Rain must stay out of a meal cabinet whose door shuts against a flat frame, and this seal lies between them. Take the hinge axis and the door's half height as datum. The frame's opening runs from 9 to 361 mm across and 239 mm up and down. The shut door meets the seal with a 12 mm round tube on the hinge axis and with three 2 mm sheet edges. Their outer faces are at 369.5 mm across and at 250 mm up and down. All of them stop 6 mm short of the frame. The next door's seal begins just beyond 371 mm. A small magnet holds the door until its lock draws it in. 80 are needed a year.

The door leaves a 6 mm gap, so the seal is cut from 8 mm foam and squeezed by 2 mm, a quarter of its thickness. That takes up small errors in the welded door and frame. Soft, closed-cell foam keeps the closing force low. Whether the magnet alone holds the door against it has to be tested.

One closed ring has no joints at the corners to leak. It measures 372.8 x 503 mm outside and is laser-cut from sheet, then glued to the frame. Its hole is 352 x 480 mm, 1 mm clear of the opening above and below, so no foam hangs into the way.

The outer edge lies 1.3 mm beyond the door's free edge and 1.5 mm beyond its top and bottom, so every sheet edge lands on foam. At the hinge the ring reaches 2 mm past the axis, to lie under the tube.

CAD program (CadQuery, mm):

```python
"""Door gasket."""

import cadquery as cq

DOOR_W = 377.5
DOOR_H = 500
HINGE_IN = 8
MEET_GAP = 1.5
DOOR_FOAM = 8
GASKET_HEEL = -2
HINGE_SPAN = MEET_GAP + DOOR_W - HINGE_IN
OPENING = (10, 362, 239)  # from the meeting line, and half height


def rounded(u0, u1, v0, v1, radius, thickness):
    return (
        cq.Workplane("XY", origin=(u0, v0, 0))
        .box(u1 - u0, v1 - v0, thickness, centered=False)
        .edges("|Z")
        .fillet(radius)
    )


def make_gasket(x0, x1, half, inner, thickness):
    return rounded(x0, x1, -half, half, 2, thickness).cut(rounded(*inner, 8, thickness))


near, far, half = OPENING

result = make_gasket(GASKET_HEEL, HINGE_SPAN - 0.2, DOOR_H / 2 + 1.5, (HINGE_SPAN - far, HINGE_SPAN - near, -half - 1, half + 1), DOOR_FOAM)
```
